- Raises a wire feeder's tray above its foot plate on a moving robot elbow.
- Below: a flat foot plate, 140 × 104 mm. Four M5 screw heads, 5 mm high and 8.5 mm across, stand on it at a pitch of 122 × 80 mm.
- Above: the flat tray.
- Four M6 screws pass through tray, stand and foot at a pitch of 72 × 70 mm about the same centre, and clamp all three.
- The tray must sit at least 20 mm above the foot, so that cable ties can be passed under it.
- Load: 12 kg with its centre 120 mm above the stand, in any attitude.
- 400 a year, indoors.

A solid block is the simplest thing that can be clamped between two plates: no welds, no bends, two parallel faces. Sawn 6061-T6 costs one cut and four drilled holes, and needs no tooling.

Its 25.4 mm thickness is a stock size and gives more than the 20 mm asked. In plan it is 101.6 mm square. That surrounds the 72 × 70 mm screw pattern with about 15 mm of metal and stays 6 mm clear of the M5 heads on the foot.

The holes are 6.6 mm, plain, since the long screws only pass through. With the elbow pitched a quarter turn the feeder's weight tips with 12 × 9.81 × 0.12 = 14 N m, or about 100 N on each of the two pulled screws. The block is tumbled and powder-coated.

The part in OpenSCAD (millimetres):

```openscad
// Feeder stand.

$fn = 96;

CLEAR = 6.6;
PAD_SCREWS = [72, 70];
SPACER = [101.6, 101.6, 25.4];
eps = 0.01;

// Points in two columns about the origin.
function grid(across, high, rows = 2) =
    [for (side = [-1, 1], k = [0 : rows - 1]) [side * across / 2, high * (k / (rows - 1) - 0.5)]];

difference() {
    translate([-SPACER.x / 2, -SPACER.y / 2, 0])
        cube(SPACER);
    for (p = grid(PAD_SCREWS.x, PAD_SCREWS.y))
        translate([p.x, p.y, -eps])
            cylinder(d = CLEAR, h = SPACER.z + 2 * eps);
}
```
